When the knee drive of an exoskeleton works, it pushes the left shin fore and aft through this shell, with 370 N at peak. The link runs down the outside of the leg, and the push acts up to 65 mm inward of it.

Datum: the centre of the bracket's rivet pattern on the link. The bracket has a flat face with six 4.1 mm holes in two upright rows 20 apart, at -20, 0 and +20 along the leg. The push is centred 16 below the datum.

From the bracket the shell goes round the front of the shin, whose curve is about 39 in radius under a 5 mm pad. A buckle for a 38 mm strap sits at the front. It has a flat base 41 long and 46 wide, and one 4 mm rivet, 22 from the end nearer the bracket. The strap's other end is fixed behind the bracket and closes round the calf. Skin and clothes touch the edges; it gets wiped down daily. We need 60 a year.

The push is carried by bending at the front rivet row: 370 N x 65 mm is 24 N m. The shell is 83 high there, less three holes. At 4 mm thick that gives about 130 MPa; 3 mm would give about 230, too near the yield of 6061-T6 with twist still to add. So it is 4 mm.

The blank is laser-cut and rolled, which needs no tool of its own. It has a 30 mm flat for the bracket with a short bend behind it, a bend of 44 inside radius in front, which with the pad leaves 39 for the shin, then a 46 mm flat for the buckle and a last bend that goes on round the front.

A lobe reaches 86 below the rivets' centre at the front, to spread the push over more of the shin. Two holes behind the bracket take the strap's fixed end. All corners have radii of 14 or more. It is tumbled, then powder-coated to stand wiping. Its nine holes are plugged for the coating: even 0.06 a side would leave 3.98 mm, too tight for the 4 mm rivets.

CAD program (CadQuery, mm):

```python
"""Left shin cuff.

Z runs down the leg from the level of the bracket rivets' centre. The origin lies behind the shell's rear edge, on the curve of its outer face;
the rivets' centre is at (49.1, 37, 0) on that face.
"""

import math
from itertools import accumulate
import cadquery as cq

RIVET_XS, RIVET_YS = (-20, 0, 20), (-7, 13)
STRAP_W = 38
CUFF_START = -12
CUFF_FLAT = 30
BUCKLE_FLAT = 46
BUCKLE_RIVET = 26
STRAP_RIVET = -27
CUFF_R, CUFF_TURN = 48, 62  # radius, turn to the buckle
CUFF_T = 4


def polar(r, angle):
    return cq.Vector(r * math.cos(math.radians(angle)), r * math.sin(math.radians(angle)), 0)


def outline(corners):
    """A wire through (x, y, corner radius)."""
    wire = cq.Wire.makePolygon([cq.Vector(x, y, 0) for x, y, _ in corners], close=True)
    for x, y, r in corners:
        corner = min(wire.Vertices(), key=lambda v: (v.Center() - cq.Vector(x, y, 0)).Length)
        wire = wire.fillet2D(r, [corner])
    return wire


def length_of(leg, lift=0):
    return (leg[0] + lift) * math.radians(abs(leg[1])) if isinstance(leg, tuple) else leg


def walk(track, s):
    """The point s along a track of straights and (radius, angle) bends that starts along X, and its heading there."""
    at, heading = cq.Vector(0, 0, 0), 0
    for leg in track:
        run = min(s, length_of(leg))
        if isinstance(leg, tuple):
            turn = leg[1] * run / length_of(leg)
            at += polar(2 * leg[0] * math.sin(math.radians(abs(turn) / 2)), heading + turn / 2)
            heading += turn
        else:
            at += polar(run, heading)
        s -= run
    return at, heading


def beside(track, s, lift, z=0):
    at, heading = walk(track, s)
    return at + polar(lift, heading - 90) + cq.Vector(0, 0, z)


def trace(sketch, track, marks, lift):
    """Draw the lines and arcs that run lift outside a track from mark to mark."""
    for a, b in zip(marks, marks[1:]):
        end = beside(track, b, lift)
        if abs(walk(track, a)[1] - walk(track, b)[1]) < 1e-6:
            sketch = sketch.lineTo(end.x, end.y)
        else:
            sketch = sketch.threePointArc(beside(track, (a + b) / 2, lift), end)
    return sketch


CUFF_REAR = 60  # degrees of the cuff's track that lie behind its flat on the link

# Round the leg: a flat at the link, a flat under the buckle, and a straight that closes the loop.
across = cq.Vector(CUFF_FLAT, 0, 0) + polar(BUCKLE_FLAT, CUFF_TURN)
slant = math.degrees(math.atan2(across.y, across.x))
cuff_track = (
    (CUFF_R, CUFF_REAR),
    CUFF_FLAT,
    (CUFF_R, CUFF_TURN),
    BUCKLE_FLAT,
    (CUFF_R, 180 + slant - CUFF_TURN),
    across.Length,
    (CUFF_R, 180 - slant),
)

# Where the link's flat and the buckle's flat begin
starts = [0, *accumulate(map(length_of, cuff_track))]
flat, buckle = starts[1], starts[3]

# (along the track from the link's flat, Z, radius)
CUFF_SHAPE = [(-36, -52, 34), (196, -56, 16), (196, 26, 14), (168, 86, 34), (78, 86, 34), (50, 30, 16), (-36, 30, 18)]

# The track of the middle layer, and the flat pattern along it
middle = tuple((leg[0] - CUFF_T / 2, leg[1]) if isinstance(leg, tuple) else leg for leg in cuff_track)


def stretched(s):
    return sum(
        min(max((s - start) / length_of(leg), 0), 1) * length_of(leg, -CUFF_T / 2)
        for leg, start in zip(cuff_track, starts)
    )


corners = [(stretched(flat + s), z, r) for s, z, r in CUFF_SHAPE]

# A curved wall, a little larger than the flat pattern
s0, s1 = min(c[0] for c in corners) - 1, max(c[0] for c in corners) + 1
z0, z1 = min(c[1] for c in corners) - 1, max(c[1] for c in corners) + 1
marks = [s0, *[s for s in accumulate(map(length_of, middle)) if s0 + 0.01 < s < s1 - 0.01], s1]

first = beside(middle, s0, CUFF_T / 2)
inner_end = beside(middle, s1, -CUFF_T / 2)
sketch = cq.Workplane("XY", origin=(0, 0, z0)).moveTo(first.x, first.y)
sketch = trace(sketch, middle, marks, CUFF_T / 2).lineTo(inner_end.x, inner_end.y)
wall = trace(sketch, middle, marks[::-1], -CUFF_T / 2).close().extrude(z1 - z0)

# Trimmed square to its faces along the flat pattern
step, reach = 5, 0.7 * CUFF_T


def bent_edge(edge, lift):
    count = max(6, round(edge.Length() / step))
    points = edge.positions([k / count for k in range(count + 1)])
    return cq.Edge.makeSpline(
        [beside(middle, p.x, lift, p.y) for p in points],
        parameters=[float(k) for k in range(count + 1)],
    )


knife = cq.Shell.makeShell(
    [cq.Face.makeRuledSurface(bent_edge(edge, -reach), bent_edge(edge, reach)) for edge in outline(corners).Edges()]
)
shell = max(wall.val().split(knife).Solids(), key=lambda part: part.Volume())
result = cq.Workplane(obj=shell).translate((0, CUFF_T / 2, 0))

# Rivet holes: (along, Z, diameter)
cuff_rivets = [
    *[(flat + y - CUFF_START, x, 4.1) for x in RIVET_XS for y in RIVET_YS],
    (buckle + BUCKLE_RIVET, 0, 4.1),
    *[(flat + STRAP_RIVET, side * STRAP_W / 4, 4.1) for side in (1, -1)],
]
for s, z, d in cuff_rivets:
    heading = walk(cuff_track, s)[1]
    place = cq.Plane(origin=beside(cuff_track, s, 0, z), xDir=polar(1, heading), normal=polar(1, heading - 90))
    result = result.cut(cq.Workplane(place).circle(d / 2).extrude(1.5 * CUFF_T, both=True))
```
